Design the crank that turns a shaft's rotation into the 3 mm circle of a toy robot's walking rod. It is pressed on the shaft's end, a 2.3 mm square with 0.5 mm corners, 3.5 long, that starts level with the crank's inner face. A motor plate lies 0.15 mm behind that face. At the other end, 7.35 mm out, a brass pin with a knurled shank, 1.5 across and 2.6 long, is pressed in parallel to the shaft and 1.5 off its axis; the rod runs on it 0.5 mm beyond the end face. The torso's floor is 8.7 mm below the axis. A jam can load the rod with 14 N, or several times that near a dead centre. Each robot has two, so 40,000 are needed a year.

A square socket on one axis and a round bore on another would need two set-ups if cut. Die-cast in zinc, both are cored in one shot.

The body is a round web, 6.6 mm across and 1 thick, with a 4.6 mm hub on one side and a 3.4 mm hub, 1.5 off the axis, on the other. The web covers both, so the mould parts there and each hub tapers 1 degree toward its own end. One core pin stands in each half.

The socket is 2.25 across and the bore 1.45, each 0.05 tight, and both go 0.2 deeper than what is pressed in. That leaves 0.85 mm of metal between their floors.

Where the small hub meets the web, the stress is 14 × 3.7/(π × 3.4³/32) = 13 MPa, which leaves room for the harder push.

The part in OpenSCAD (millimetres):

```openscad
// Crank. Origin on the face toward the motor plate; the throw is on -x.

$fn = 96;

LEG_X = 15.5;
END_PLAY = 0.15;
KNURL_GRIP = 0.05;
PLATE_T = 0.5;
PLATE_X = 7;
THROW = 1.5;
CRANK_BORE = 3.7;
CRANK_HUB_D = 4.6;
PIN_HUB_D = 3.4;
CRANK_WEB_D = 6.6;
CRANK_WEB = 1;
CRANK_SQUARE = 2.3;
CRANK_SQUARE_R = 0.5;
PIN_SHANK_D = 1.5;
PIN_SHANK = 2.6;
PIN_JOURNAL = 1;
CRANK_X = PLATE_X + PLATE_T + END_PLAY;
CRANK_L = LEG_X - PIN_JOURNAL / 2 - CRANK_X;
BORE_ROOM = 0.2;  // under the end of a pressed shank

TAPER = 1;
eps = 0.01;

web = (CRANK_L - CRANK_WEB) / 2;

// Tapered hub standing on z = 0, with its root sunk into the web
module hub(d) {
    rotate_extrude()
        polygon([
            [0, -eps],
            [d / 2, -eps],
            [d / 2, 0],
            [d / 2 - web * tan(TAPER), web],
            [0, web]
        ]);
}

module rounded_square(size, r) {
    offset(r = r)
        square(size - 2 * r, center = true);
}

difference() {
    union() {
        translate([0, 0, web])
            cylinder(d = CRANK_WEB_D, h = CRANK_WEB);
        translate([0, 0, web])
            mirror([0, 0, 1])
                hub(CRANK_HUB_D);
        translate([-THROW, 0, web + CRANK_WEB])
            hub(PIN_HUB_D);
    }
    translate([0, 0, -eps])
        linear_extrude(CRANK_BORE + eps)
            rounded_square(CRANK_SQUARE - KNURL_GRIP, CRANK_SQUARE_R);
    translate([-THROW, 0, CRANK_L - PIN_SHANK - BORE_ROOM])
        cylinder(d = PIN_SHANK_D - KNURL_GRIP, h = PIN_SHANK + BORE_ROOM + eps);
}
```
